Under each ankle of a walking robot a force sensor measures the ground's push. We need the plate that spreads this push from the sole to the sensor, 20 a year.

Take the centre of the sensor's underside as datum, with y along the foot. The sensor is 56 mm across, with M4 threads on a 32 mm square. The rubber sole is 86 by 144 mm and is bonded on from below afterwards, so nothing may stand proud there. A foot shell surrounds the plate, 82 by 140 mm inside at the sole and 81.4 by 138.8 mm level with the sensor's underside, with 8 mm corners. Its four screw bosses end level with the sensor's underside at x ±30, y ±58, and take 2.9 mm tapping screws from below.

The worst step puts 1.2 kN on the very edge of toe or heel, 72 mm from the centre. Melt water gets in.

A step on the toe bends the plate over the sensor's edge, so it is milled from 7075, 8 mm thick, and anodised.

It measures 80 by 138 mm, which leaves about 0.4 mm to the shell at the tightest place, since its walls lean in. Two pockets of 40 by 28 mm, 4 mm deep, lighten it in front of the sensor and behind it. The inner edge of a pocket, 34 mm from the centre, is the weakest place. There the moment is 1.2 kN × 38 mm = 46 Nm. The section, half of it 8 mm thick and half 4 mm, sees about 91 MPa, far below the alloy's yield.

All screws come from below, and their heads are sunk so that the sole lies flat: 4.2 mm for the sensor's M4, 3 mm for the shell's. Once the sole is bonded on, these screws are covered, so the sensor can only be changed with a new sole.

The part in FreeCAD (millimetres):

```python
"""Foot plate. z = 0 is the underside of the sole; the sensor's underside, the brief's datum, is at z = 16."""

import FreeCAD as App
import Part
from FreeCAD import Vector

CLEARANCE = {2.5: 2.9, 2.9: 3.4, 3: 3.4, 4: 4.5, 5: 5.5, 6: 6.6, 8: 9, 10: 10.5}
COUNTERBORE = {2.9: 6.5, 3: 6, 4: 8, 5: 9, 6: 11, 8: 14.5}


class Bolts:
    """A set of screws. face: the height where the two pieces meet, heads below. grip: from there to the heads."""
    def __init__(self, face, spots, m, grip):
        self.face = face
        self.spots = spots
        self.m = m
        self.grip = grip


def corners(x, y, at=(0, 0)):
    return [(at[0] + a * x / 2, at[1] + b * y / 2) for a in (-1, 1) for b in (-1, 1)]


FOOT_W, FOOT_L, FOOT_R, SOLE, FOOT_PLATE = 86, 144, 10, 8, 8
SHELL_WALL = 2
SENSOR_Z = SOLE + FOOT_PLATE
SENSOR_FOOT_BOLTS = Bolts(SENSOR_Z, corners(32, 32), 4, FOOT_PLATE - 4.2)
SHELL_BOLTS = Bolts(SENSOR_Z, corners(60, 116), 2.9, FOOT_PLATE - 3)


def holes(z, spots, d, depth):
    return [Part.makeCylinder(d / 2, depth, Vector(x, y, z)) for x, y in spots]


def clearance_holes(bolts, thickness):
    """Through the piece under the heads; counterbored where it is thicker than the grip."""
    z = bolts.face - thickness
    tools = holes(z, bolts.spots, CLEARANCE[bolts.m], thickness)
    if thickness > bolts.grip:
        tools += holes(z, bolts.spots, COUNTERBORE[bolts.m], thickness - bolts.grip)
    return tools


def rounded(z, w, h, r, height, at=(0, 0)):
    box = Part.makeBox(w, h, height, Vector(at[0] - w / 2, at[1] - h / 2, z))
    upright = [e for e in box.Edges if abs(e.tangentAt(e.FirstParameter).z) > 0.9]
    return box.makeFillet(r, upright)


less = 2 * SHELL_WALL + 2
part = rounded(SOLE, FOOT_W - less, FOOT_L - less, FOOT_R - 2, FOOT_PLATE)
for y in (-48, 48):
    part = part.cut(rounded(SENSOR_Z - 4, 40, 28, 7, 4, (0, y)))
for tool in clearance_holes(SENSOR_FOOT_BOLTS, FOOT_PLATE) + clearance_holes(SHELL_BOLTS, FOOT_PLATE):
    part = part.cut(tool)

result = part.removeSplitter()
Part.show(result)
```
